A robot arm stands on a hollow, square, tapering stand. This part is one of its plain walls.

Datum: the floor plate's top face, and the stand's upright axis.
- The wall's inner face meets the floor plate 346 mm from the axis and leans inward by 8°.
- The top plate's underside lies 352 mm above the floor plate.
- The walls on both sides are 10 mm thick, stand at right angles to this one and have the same lean and distance from the axis.
- The arm tilts the stand with up to 27 kN m. That pulls or pushes this wall with about 45 kN along its slope.
- The stand is never taken apart. Its corners can be reached only from outside.
- Indoors, in a damp packing hall.
- 2,100 a year.

The wall is flat and carries its load in its own plane, so a laser-cut S235 plate is enough, and it welds well. At 10 mm thick and about 600 mm wide at the top, 45 kN gives 7.5 MPa. The thickness serves stiffness and welding.

The blank is a trapezium, 698 mm wide at the foot, 599 at the top and 354 along the slope. Its edges are cut square. Because the wall leans, it touches the floor plate along its inner edge and the top plate along its outer edge. Fillet welds outside close both joints.

The two sloping ends differ. One stops 0.15 mm short of the next wall's inner face. The other runs 6 mm across the end of the wall on that side. This leaves a 4 mm step outside, in which the corner weld lies. One outline therefore serves all round the stand, with no left and right versions. It is painted after welding.

CAD program (build123d, mm):

```python
"""Riser side, drawn lying flat: x runs along the foot, y up the slope, and z outward from the inner face.
The origin lies on the inner face's foot edge, at its nearest point to the stand's axis, 346 from it."""

import math
from build123d import *

def polar(r, angle):
    return r * math.cos(math.radians(angle)), r * math.sin(math.radians(angle))


RISER_H = 400
FLOOR_T = 20
RISER_TOP_T = 30
RISER_WALL = 10
RISER_FOOT = 346
RISER_SLOPE = 8
RISER_SEAT = RISER_TOP_T - 2  # the top's thickness where it is faced for the feet
CUTS = []


def note(kind, **sizes):
    CUTS.append(dict(kind=kind, **sizes))


def outline(points, r=0):
    """A sketch through points (u, v) or (u, v, corner radius)."""
    face = Face(Wire.make_polygon([p[:2] for p in points]))
    for p in points:
        radius = p[2] if len(p) > 2 else r
        if radius:
            face = face.fillet_2d(radius, [face.vertices().sort_by_distance((*p[:2], 0))[0]])
    return face


def prism(plane, sketch, z0, z1, edge=0, mode=Mode.ADD):
    """Extrudes a sketch from z0 to z1 over the plane; edge rounds both rims."""
    solid = Solid.extrude(Pos(0, 0, z0) * sketch, (0, 0, z1 - z0))
    if edge:
        rims = solid.edges().group_by(Axis.Z)
        solid = solid.fillet(edge, rims[0] + rims[-1])
    add(plane.location * solid, mode=mode)


def plate(sketch, t, holes=(), plane=Plane.XY):
    """A flat blank on the plane, with the holes (sketches) that the laser cuts."""
    blank = sketch.cut(*holes).faces()[0] if holes else sketch
    prism(plane, blank, 0, t)
    note("panel", plane=plane, sketch=blank, t=t, length=0, angle=0, span=None)


RISER_SIDE_L = (RISER_H - FLOOR_T - RISER_SEAT - polar(RISER_WALL, RISER_SLOPE)[1]) / math.cos(math.radians(RISER_SLOPE))


def riser_outline():
    top = RISER_FOOT - polar(RISER_SIDE_L, RISER_SLOPE)[1]
    return outline([(0.15 - RISER_FOOT, 0), (RISER_FOOT + 6, 0), (top + 6, RISER_SIDE_L), (0.15 - top, RISER_SIDE_L)])


with BuildPart() as part:
    plate(riser_outline(), RISER_WALL)

result = part.part
```
